We need the cross member of a glass-cutting gantry. It spans 3908 between two end plates and carries a scoring carriage of 23 kg. The gantry accelerates forward and back at 10 m/s², and the beam should then bend by no more than 0.4 mm. Its sag matters less, since the tool follows the glass under air pressure.

Measured from the beam's middle line, the top carries a rail seat 25 wide, centred 100 ahead; a rack seat 25 wide, on the middle; and a cable-chain tray 77 wide, centred 60 behind. The tray has five M4 screws at -1700, -800, 100, 1000 and 1900 along the beam. A second rail seat sits on the front face, 50 above the underside. Rails, seats, rack and tray weigh about 57 kg. 60 a year.

The top has to hold everything from 112.5 ahead of the middle to 98.5 behind it, and the beam must be stiffest sideways. A wide tube lying flat does both.

- Stock: S235 hollow section 240 x 120 x 4, sawn to 3908. The seats weld straight onto it.
- The beam weighs 85 kg, or about 140 with its fittings. At 10 m/s² that is 1400 N spread out, plus 230 N from the carriage at mid-span. With 21 million mm⁴ sideways it bends by 0.25 + 0.06 = 0.3 mm as a simply supported beam.
- Stood on edge, the same tube would have only 7.3 million mm⁴ in that direction and bend almost three times as far.
- The sag from the carriage is under 0.2 mm, which the tool follows.
- The tray's five holes are tapped M4 in the top wall, whose 4 mm give one diameter of thread. A larger thread would have too little.

The model, in CadQuery:

```python
"""Bridge beam. X runs along it from mid-length, Y from its middle line to the rear, and Z up from its underside."""

import cadquery as cq


def row(count, pitch, centre=0):
    return [centre + pitch * (k - (count - 1) / 2) for k in range(count)]


DECK_THREAD = 4  # no larger than the tube walls that it is tapped into
BEAM = (240, 120, 4)
BEAM_X = 320
BEAM_Y = 1954
Y_TRAY_X = 260
Y_TRAY_SCREWS = row(5, 900, 100)


def tube(section, length):
    """Rectangular hollow section along X, its underside on z = 0."""
    width, height, wall = section
    bore = (
        cq.Workplane("XY", origin=(0, 0, wall))
        .box(length, width - 2 * wall, height - 2 * wall, centered=(True, True, False))
        .edges("|X")
        .fillet(wall / 2)
    )
    return (
        cq.Workplane("XY")
        .box(length, width, height, centered=(True, True, False))
        .edges("|X")
        .fillet(1.5 * wall)
        .cut(bore)
    )


beam = (
    tube(BEAM, 2 * BEAM_Y)
    .faces(">Z")
    .workplane(origin=(0, 0, 0))
    .pushPoints([(x, BEAM_X - Y_TRAY_X) for x in Y_TRAY_SCREWS])
    .hole(DECK_THREAD, BEAM[2])
)

result = beam
```
